On a powered roller deck most rollers are driven by a chain from one neighbour and drive the next by another. This piece closes the driven end of the roller and carries its bearing. Measured from the tube's end: the tube, 40 mm outside, is bored to 37.5 mm for 11 mm and is 37 mm inside beyond; a 12 × 28 × 8 mm bearing on a fixed 12 mm shaft has its inner face 20 mm in; a side plate stands 40 mm out. The chains are 06B-1, 9.525 mm pitch, 13.5 mm over the pins and 3.3 more on one side at the connecting link. Roller axes lie 76.2 or 66.7 mm apart. About 5 N m at 100 rpm, dry hall, 1,320 a year.

Two chains side by side need two toothed rims, and making them in one with the bearing housing keeps teeth and bearing on one axis. It is turned from C45, then the teeth are milled; at this speed and torque they can run soft.

I chose 14 teeth. With axes 8 or 7 pitches apart, the loops have 30 or 28 links, both even, so no cranked link is needed. The pull is 5 N m / 21.4 mm = 234 N.

The rims lie 13 and 28 mm from the tube, which leaves 1.5 mm between the chains. With the connecting links facing away from each other, the outer one ends at 38 mm, 2 short of the side plate. The teeth are relieved by 1.2 mm a side to lead the chain on.

The spigot presses in over 10 mm; the bearing sits beyond, in a thinner nose that the press fit doesn't squeeze.

The model, in build123d:

```python
"""Roller sprocket. Twin sprocket and bearing housing in one; z = 0 is the tube's end."""

import math
from build123d import *

ROLLER_D = 40
PITCH = 9.525
TEETH = 14
TOOTH_W = 5.3
TIP_D = 46
NECK_D = 31
RELIEF, RELIEF_D = 1.2, 37  # ISO 606 side relief, and where it starts: the tips find a chain that lies 1.4 off
PITCH_R = PITCH / 2 / math.sin(math.pi / TEETH)
ROWS, HEAD_L, COLLAR_T = (13, 28), 37, 1.5  # the clips face away from each other; 1.5 is free beside each chain
TUBE_SEAT, PRESS_L, PRESS, SPIGOT_L, SPIGOT_NOSE_D = 37.5, 10, 0.06, 20, 36  # the bearing lies in the nose, beyond the press fit
BEARING = (12, 28, 8)
BEARING_SEAT = 27.99
BEARING_STEP = 23
CUT = Mode.SUBTRACT


def half_section(points):
    """The face to revolve about z, from (diameter, z) points."""
    return Face(Wire.make_polygon([(d / 2, 0, z) for d, z in points]))


SPIGOT_OUTSIDE = [(SPIGOT_NOSE_D - 1, -SPIGOT_L), (SPIGOT_NOSE_D, 0.5 - SPIGOT_L), (SPIGOT_NOSE_D, -PRESS_L - 2), (TUBE_SEAT + PRESS, -PRESS_L),
                  (TUBE_SEAT + PRESS, 0), (ROLLER_D, 0)]
BEARING_POCKET = [(BEARING_STEP, BEARING[2] - SPIGOT_L), (BEARING_SEAT, BEARING[2] - SPIGOT_L), (BEARING_SEAT, 0.5 - SPIGOT_L), (BEARING_SEAT + 1, -SPIGOT_L)]
SEAT_R, SEAT_ANGLE = 3.25, 125  # ISO 606 roller seat
TOOTH_FLANK = 2.9


def tooth_gap():
    """One gap on the x axis, from its root outward: root, end of the roller seat, end of the flank beyond the tips."""
    half = math.radians(SEAT_ANGLE / 2)
    seat_end = Vector(PITCH_R - SEAT_R * math.cos(half), SEAT_R * math.sin(half))
    return Vector(PITCH_R - SEAT_R, 0), seat_end, seat_end + Vector(math.sin(half), math.cos(half)) * 2 * TOOTH_FLANK


def tooth_gaps():
    root, seat_end, flank_end = tooth_gap()
    with BuildSketch() as gap:
        with BuildLine():
            Polyline(seat_end, flank_end, (flank_end.X, -flank_end.Y), (seat_end.X, -seat_end.Y))
            ThreePointArc((seat_end.X, -seat_end.Y), root, seat_end)
        make_face()
    return [Rot(0, 0, 360 * i / TEETH) * gap.face() for i in range(TEETH)]


def rim_sides():
    """The four sides of the two rims, each from the neck, over the start of its relief, to the tip."""
    section = ((NECK_D, TOOTH_W / 2), (RELIEF_D, TOOTH_W / 2), (TIP_D, TOOTH_W / 2 - RELIEF))
    return [[(d, row + side * off) for d, off in section] for row in ROWS for side in (-1, 1)]


def tooth_rows():
    """The outline of the two rims, with the necks beside them."""
    return [point for i, side in enumerate(rim_sides()) for point in (side[::-1] if i % 2 else side)]


def cut_teeth():
    for row in ROWS:
        extrude([Pos(0, 0, row) * gap for gap in tooth_gaps()], amount=TOOTH_W / 2, both=True, mode=CUT)


with BuildPart() as sprocket:
    revolve(half_section([*SPIGOT_OUTSIDE, (ROLLER_D, COLLAR_T), (NECK_D, COLLAR_T), *tooth_rows(), (NECK_D, HEAD_L - 0.5),
                          (NECK_D - 1, HEAD_L), (BEARING_STEP, HEAD_L), *BEARING_POCKET]), Axis.Z)
    cut_teeth()

result = sprocket.part
```
